A 12 mm shaft tilts an underwater camera head, and a bearing stand must carry it and keep 30 bar of sea water out of the dry motor pod behind; 30 a year. Along the shaft from the vehicle's centre, the stand starts at 54 mm and the pod's face lies at 84 mm, with a 42 mm pilot reaching 7 mm inward and four M4 screws on a 58 mm circle, at 45 degrees to the vertical. The plastic deck is 56.5 mm below the shaft, with M6 screws 22 mm and 5 mm dowels 11 mm to either side, all at 69 mm. Use a 12 × 14 × 7 flanged plastic bush and two 12 × 22 × 6 pressure seals, each backed by its own 1 mm washer. Beyond 70 mm the stand is in a pocket 75 mm wide and 94 mm high; nearer in there is open water. Plastic insulates the stand, so it needs its own zinc anode with an M5 stud.

Bush, seals and pod must share one axis, or the seals wear on one side. All three seats open toward the pod, so they are bored in a single set-up, in a milled block of 6061, anodised.

The block is 30 mm thick, 68 mm wide and 84.5 mm high. From the wet side come the bush's 14 mm seat, a 22 mm bore for both seals and the 42 mm pilot seat.

Each seal has to stand the full pressure alone if the other fails: 3 MPa on the ring between 12 and 22 mm is 0.8 kN. Two seals stacked directly would load each other. A circlip groove between them therefore gives the outer seal's washer its own stop, while the inner one's washer rests on the pod. A seal 0.2 mm over its width, as is usual, takes 7.2 mm with its washer. The 22 mm bore therefore starts 60.5 mm from the centre, just behind the bush, which ends at 60 mm, and leaves them at least 7.5 mm up to the circlip. With the bore's shoulder at 61 mm there would be 7.1 mm at most, and the circlip would not enter its groove.

The M6 threads in the foot are 14 mm deep, and two dowel holes set the stand square on the deck. The anode's thread is in one flank, 61 mm from the centre, where the anode stands in open water and not in the pocket. This thread is plugged for anodising and stays bare, because the oxide would insulate the zinc from the block.

The model, in CadQuery:

```python
"""Drive pedestal."""

import cadquery as cq

PITCH = {3: 0.5, 4: 0.7, 5: 0.8, 6: 1, 8: 1.25, 10: 1.5, 16: 2}  # ISO 261 coarse
LEAD = 0.5
DOWEL = (5, 14)
DOWEL_HOLE = 9
PENCIL_THREAD = 5
PENCIL_HOLE = 7.5
SHEET = 15
ROOF_Z = 580
ROOF_TOP = ROOF_Z + SHEET / 2
SEAL_D = 22
TILT_SEAL_W = 6
SEAL_WASHER_T = 1
TILT_Z = 644
PEDESTAL_AT, PEDESTAL_T, PEDESTAL_HALF, PEDESTAL_TOP, PEDESTAL_SCREW, PEDESTAL_DOWEL = 54, 14, 34, 28, 22, 11
CIRCLIP = (23, 1, 1.1)  # DIN 472 22: groove, thickness, the groove's width
POD_AT = 84
POD_PILOT = (42, 7)
POD_PCD = 58
TILT_BUSH = (12, 14, 7, 20, 1)
CIRCLIP_AT = POD_AT - POD_PILOT[1] - LEAD - SEAL_WASHER_T - TILT_SEAL_W - LEAD - CIRCLIP[1]
TILT_SEALS_AT = [POD_AT - POD_PILOT[1] - LEAD - SEAL_WASHER_T, CIRCLIP_AT - SEAL_WASHER_T]


def tapped(thread, depth):
    """Blind tapped holes, drilled two pitches deeper: the sizes for cboreHole."""
    return round(thread - PITCH[thread], 1), thread, depth, depth + 2 * PITCH[thread]


base, thick = ROOF_TOP - TILT_Z, POD_AT - PEDESTAL_AT
floor = POD_AT - POD_PILOT[1] - 0.2
seal_end = TILT_SEALS_AT[1] - TILT_SEAL_W - LEAD  # with room for a seal over its width
bush_r, seal_r, clip_r, pilot_r = TILT_BUSH[1] / 2, SEAL_D / 2, CIRCLIP[0] / 2, POD_PILOT[0] / 2

bore = (
    cq.Workplane("XZ")
    .polyline([
        (0, PEDESTAL_AT),
        (bush_r + LEAD, PEDESTAL_AT),
        (bush_r, PEDESTAL_AT + LEAD),
        (bush_r, seal_end),
        (seal_r, seal_end),
        (seal_r, CIRCLIP_AT),
        (clip_r, CIRCLIP_AT),
        (clip_r, CIRCLIP_AT + CIRCLIP[2]),
        (seal_r, CIRCLIP_AT + CIRCLIP[2]),
        (seal_r, floor - LEAD),
        (seal_r + LEAD, floor),
        (pilot_r, floor),
        (pilot_r, POD_AT - 1),
        (pilot_r + 1, POD_AT),
        (0, POD_AT),
    ])
    .close()
    .revolve(360, (0, 0), (0, 1))
)

foot = cq.Workplane("XZ", origin=(0, base, PEDESTAL_AT + thick / 2))
side = cq.Workplane("ZY", origin=(-PEDESTAL_HALF, base / 2, PEDESTAL_AT + PEDESTAL_T / 2))
pod = cq.Workplane("XY", origin=(0, 0, POD_AT))

block = (
    cq.Workplane("XY", origin=(0, 0, PEDESTAL_AT))
    .center(0, (base + PEDESTAL_TOP) / 2)
    .rect(2 * PEDESTAL_HALF, PEDESTAL_TOP - base)
    .extrude(thick)
    .edges("|Z and >Y")
    .fillet(14)
    .cut(bore)
)
block = (
    block.copyWorkplane(foot)
    .pushPoints([(-PEDESTAL_SCREW, 0), (PEDESTAL_SCREW, 0)])
    .cboreHole(*tapped(6, 14))
)
block = (
    block.copyWorkplane(foot)
    .pushPoints([(-PEDESTAL_DOWEL, 0), (PEDESTAL_DOWEL, 0)])
    .hole(DOWEL[0], DOWEL_HOLE)
)
# plugged for anodising: the zinc needs bare metal
block = block.copyWorkplane(side).pushPoints([(0, 0)]).cboreHole(*tapped(PENCIL_THREAD, PENCIL_HOLE))
block = block.copyWorkplane(pod).polarArray(POD_PCD / 2, 45, 360, 4).cboreHole(*tapped(4, 9))

result = block
```
